This plate covers the running gear on the left of a tracked robot against knocks and stones. Positions are from the front arm's pivot (forward, up, in mm).

It is screwed to a hub at the pivot, with four M6 on a 42 mm circle round a recessed M10 screw, and to two posts with M8 at (-497, -20) and (-497, 29). Their faces lie 18 mm outside the track.

These must stay free or within reach: a chain cover of 88 mm radius that swings about (-606, 5); a bogie pivot's 44 mm washer at (-310, -23); a carrier roller of 68 mm radius at (-395, 131); the two front wheels, of 103 mm radius at (303, 28) and 95 mm at (201, -161); and the track's tension bolt, whose head is at (99, -27). The plate carries no driving load. Mud and water are constant, and 60 are needed a year.

Since it only shields, 2 mm S355 sheet will do, laser-cut and powder coated. Long thin sheet flaps, so the two upper edges are folded 12 mm inward, which leaves 6 mm to the track.

The outline follows what moves behind it. The rear edge is an arc of 97 mm radius about the chain cover's own pivot, so the gap stays between 8 and 9 mm as the cover swings. A notch in the top edge bares the carrier roller's nut and most of its face, though the plate still covers up to 20 mm of the lower rim. The front edge is cut back in a curved bite round the wheels, and that also bares the tension bolt for a spanner.

A 50 mm hole lets the bogie's 44 mm washer and its screw out without taking the plate off. A 16 mm hole at the front pivot admits the key for the hub's screw. The fixing holes are 6.6 and 9 mm. Arrow-shaped cut-outs and a few smaller holes complete the face.

The part in FreeCAD (millimetres):

```python
"""Left side plate, in the robot's coordinates: X forward, Y to the left from the centre plane, Z up from the floor.
The front arm's pivot, from which the brief measures, is at x = 257, z = 294; the plate's back is at y = 468."""

import math
import FreeCAD as App
import Part
from FreeCAD import Vector


def polar(centre, radius, angle):
    return (centre[0] + radius * math.cos(math.radians(angle)), centre[1] + radius * math.sin(math.radians(angle)))


def bearing_of(a, b):
    return math.degrees(math.atan2(b[1] - a[1], b[0] - a[0]))


CLEAR = {3: 3.4, 4: 4.5, 5: 5.5, 6: 6.6, 8: 9, 10: 11, 12: 13}  # clearance holes
BELT_T, LUG_H = 16, 22
RUNS_ON = BELT_T + LUG_H  # height of the lower run's inner face
SPROCKET_R = 112
SPROCKET = (-558, RUNS_ON + SPROCKET_R)
REAR_ARM_L, REAR_ARM_TURN = 256.5, 215.5  # half a millimetre under the taut chain's centres
JACK = polar(SPROCKET, -REAR_ARM_L, REAR_ARM_TURN)
BOGIE_PIVOT = (-53, 271)
FRONT_PIVOT = (257, 294)
BEND_R = {2: 4, 2.5: 4, 3: 6}  # inside, by thickness
COVER_R = 88
SKIRT_N, SKIRT_T, SKIRT_LIP = 468, 2, 12
SKIRT_POSTS = [(-240, 274), (-240, 323)]
SKIRT_SCREWS = [polar(FRONT_PIVOT, 21, 90 * k) for k in range(4)]
SKIRT_TOP = [[(-312, 393), (-212, 439)], [(-25, 461), (407, 426)]]  # the two folded edges
SKIRT_BOTTOM = [(-296, 218), (-93, 218), (-69, 187), (-28, 187), (-9, 218), (217, 218), (274, 179), (309, 179)]
SKIRT_TABS, SKIRT_TAB_H = [(-265, -200), (-181, -117), (62, 107), (127, 140), (157, 207)], 5  # from and to along the lower edge
SKIRT_BITE, SKIRT_NOTCH_Z, SKIRT_GAP = [(330, 268), (399, 327), (400, 376)], 374, 9
SKIRT_HOLES = [(BOGIE_PIVOT, 50), (FRONT_PIVOT, 16), ((97, 331), 22), ((-117, 311), 16), ((-117, 269), 14)]
CHEVRON_Z, CHEVRON_H, CHEVRONS = 380, 20, [(-42, 7), (-20, 10), (4, 13)]  # x, width
FISHBONE_Z, FISHBONES, FISHBONE_W = 383, [(254, 23, 26), (289, 19, 22), (319, 16, 18), (345, 13, 15)], 4  # x, half height, shaft


def lift(p, n=SKIRT_N):
    return Vector(p[0], n, p[1])


def line(p, q):
    return Part.LineSegment(p, q).toShape()


def arc(p, q, r):
    return Part.Arc(p, q, r).toShape()


def polygon(points):
    return Part.makePolygon([lift(p) for p in points + points[:1]])


def sheet(wire):
    return Part.Face(wire).extrude(Vector(0, SKIRT_T, 0))


def folded_lip(p, q):
    """Lip along the folded edge from p to q, with its bend."""
    radius = BEND_R[SKIRT_T]
    outer, axis = radius + SKIRT_T, SKIRT_N - radius
    up, half = bearing_of(p, q) + 90, math.sqrt(0.5)

    def at(out, n):
        return lift(polar(p, out, up), n)

    back, front = at(-radius, SKIRT_N), at(-radius, SKIRT_N + SKIRT_T)
    top, top_end = at(SKIRT_T, axis), at(SKIRT_T, SKIRT_N - SKIRT_LIP)
    under, under_end = at(0, axis), at(0, SKIRT_N - SKIRT_LIP)
    section = Part.Wire([
        line(back, front),
        arc(front, at(-radius + outer * half, axis + outer * half), top),
        line(top, top_end),
        line(top_end, under_end),
        line(under_end, under),
        arc(under, at(-radius + radius * half, axis + radius * half), back),
    ])
    return Part.Face(section).extrude(lift(q) - lift(p))


(a, b), (c, d) = SKIRT_TOP
rear, front = bearing_of(a, b), bearing_of(c, d)
setback = BEND_R[SKIRT_T]
face = sheet(polygon([
    polar(polar(a, setback, rear - 90), -20, rear),  # the jack's cut-out takes this corner off
    polar(b, setback, rear - 90),
    polar(b, 40, rear - 90),
    polar(c, 40, front - 90),
    polar(c, setback, front - 90),
    (d[0], d[1] - setback / math.cos(math.radians(front))),
    (d[0], SKIRT_BOTTOM[-1][1]),
    (a[0] - 20, SKIRT_BOTTOM[-1][1]),
]))
plate = face.fuse([folded_lip(p, q) for p, q in SKIRT_TOP]).removeSplitter()

# lower edge, and the bites for the front wheels
below = SKIRT_BOTTOM[-1][1] - 10
corner = (d[0] + 10, d[1] - 14)
outline = [corner, (d[0] + 10, below), (a[0] - 40, below), (a[0] - 40, SKIRT_BOTTOM[0][1])] + SKIRT_BOTTOM
edges = Part.makePolygon([lift(p) for p in outline]).Edges
edges.append(arc(lift(SKIRT_BOTTOM[-1]), lift(SKIRT_BITE[0]), lift(SKIRT_BITE[1])))
edges.append(arc(lift(SKIRT_BITE[1]), lift(SKIRT_BITE[2]), lift(corner)))
tabs = [
    Part.makeBox(end - start, SKIRT_T, 2 * SKIRT_TAB_H, Vector(start, SKIRT_N, SKIRT_BOTTOM[0][1] - SKIRT_TAB_H))
    for start, end in SKIRT_TABS
]
cuts = [sheet(Part.Wire(edges)).cut(tabs)]

# notch for the carrier roller
ends = [lift(polar(b, 12, rear - 90)), lift(polar(c, 12, front - 90))]
middle = lift(((b[0] + c[0]) / 2, SKIRT_NOTCH_Z))
cuts.append(sheet(Part.Wire([arc(ends[0], middle, ends[1]), line(ends[1], ends[0])])))

holes = SKIRT_HOLES + [(p, CLEAR[8]) for p in SKIRT_POSTS] + [(JACK, 2 * (COVER_R + SKIRT_GAP))]
holes += [(p, CLEAR[6]) for p in SKIRT_SCREWS]
for place, hole in holes:
    cuts.append(Part.makeCylinder(hole / 2, SKIRT_T, lift(place), Vector(0, 1, 0)))

for x, w in CHEVRONS:
    points = [(0, -CHEVRON_H), (w, -CHEVRON_H), (w + 9, 0), (w, CHEVRON_H), (0, CHEVRON_H), (9, 0)]
    cuts.append(sheet(polygon([(x + u, CHEVRON_Z + v) for u, v in points])))

for x, h, shaft in FISHBONES:
    cuts.append(Part.makeBox(shaft, SKIRT_T, FISHBONE_W, Vector(x, SKIRT_N, FISHBONE_Z - FISHBONE_W / 2)))
    points = [(-h / 2 - 2, -h), (-h / 2 + 2, -h), (4, 0), (-h / 2 + 2, h), (-h / 2 - 2, h), (-3, 0)]
    cuts.append(sheet(polygon([(x + u, FISHBONE_Z + v) for u, v in points])))

result = plate.cut(cuts).removeSplitter()
Part.show(result)
```
